A rocker on a warehouse robot swings on a 20 mm pin held at both ends. This part is the outer support, one on each side of the robot, 600 a year in all.

Measured from the pin's axis, x forward and z up:
- the floor plate it stands on has its top at z = -55;
- the pin pushes on it with up to 4.1 kN, mostly upward, and must be in line with the inner support, 86 mm away;
- two 8 mm ties from the inner support reach its inner face at x = -22 to -14 and x = 34 to 42, from the floor up to z = -37, and brace it sideways;
- a 4 mm keeper plate that locks the pin lies on the outer face, with M5 screws at (-12, -22) and (12, -22).

It lives next to the wheel, in dirt and damp. The rest of the chassis is welded steel.

It is a short post with a bore, so I cut it from 8 mm S355 plate by laser and weld it to the floor. At 4.1 kN the pin presses on the bore with 26 MPa.

The foot runs from x = -24 to 55 so that both ties land fully on it: at the height of the front tie's top corner the sloping edge is still at x = 47, past the tie's 42. Above that the plate narrows to 55 mm at the pin's height. The pin pushes up, so the steel over the bore counts. There are 12 mm, and tearing them out on two planes would take a shear of only 21 MPa at full load.

The keeper's two M5 threads go straight through the plate. The bore is cut 4 mm small. Once everything is welded it is bored in line with the inner support and then reamed to 20, as the weld at the foot would tilt a finished hole. Coating comes last, with the bore and both threads plugged: the pin has only 0.04 mm of play.

The part in FreeCAD (millimetres):

```python
"""Pivot lug, drawn lying flat: the origin is on the pin's axis, x points forward, y is the brief's z, and the thickness runs along z."""

import math

import FreeCAD as App
import Part
from FreeCAD import Vector

AXLE_Z = 90
FLOOR_Z, FLOOR_T = 30, 5
FLOOR_TOP = FLOOR_Z + FLOOR_T
BEAM_T = 8
PIN_D = 20
KEEPER_DROP = 22
KEEPER_PITCH = 24
SIDES = (1, -1)


def corners(dx, dy, about=(0, 0)):
    """The places dx and dy to either side of a point: four, or two where one of them is 0."""
    return list(dict.fromkeys((about[0] + a * dx, about[1] + b * dy) for a in SIDES for b in SIDES))


KEEPER_HOLES = corners(KEEPER_PITCH / 2, 0, (0, -KEEPER_DROP))


def punched(plate, spots, d):
    """Round holes through the plate."""
    return plate.cut([Part.makeCylinder(d / 2, BEAM_T + 2, Vector(x, y, -1)) for x, y in spots])


def figure(*points):
    """A face through (x, y) corners; a third number rounds that corner."""
    places = [Vector(p[0], p[1], 0) for p in points]
    bends = []
    for i, p in enumerate(places):
        if len(points[i]) < 3:
            bends.append([p])
            continue
        r = points[i][2]
        back = (places[i - 1] - p).normalize()
        ahead = (places[(i + 1) % len(places)] - p).normalize()
        half = back.getAngle(ahead) / 2
        inward = (back + ahead).normalize()
        start = p + back * (r / math.tan(half))
        middle = p + inward * (r / math.sin(half) - r)
        end = p + ahead * (r / math.tan(half))
        bends.append([start, middle, end])
    edges = []
    for i, bend in enumerate(bends):
        edges.append(Part.LineSegment(bends[i - 1][-1], bend[0]).toShape())
        if len(bend) == 3:
            edges.append(Part.Arc(*bend).toShape())
    return Part.Face(Part.Wire(edges))


profile = figure((-24, FLOOR_TOP - AXLE_Z), (55, FLOOR_TOP - AXLE_Z), (22, 22, 18), (-24, 22, 18))
part = profile.extrude(Vector(0, 0, BEAM_T))
part = punched(part, [(0, 0)], PIN_D)
part = punched(part, KEEPER_HOLES, 5)

result = part
Part.show(result)
```
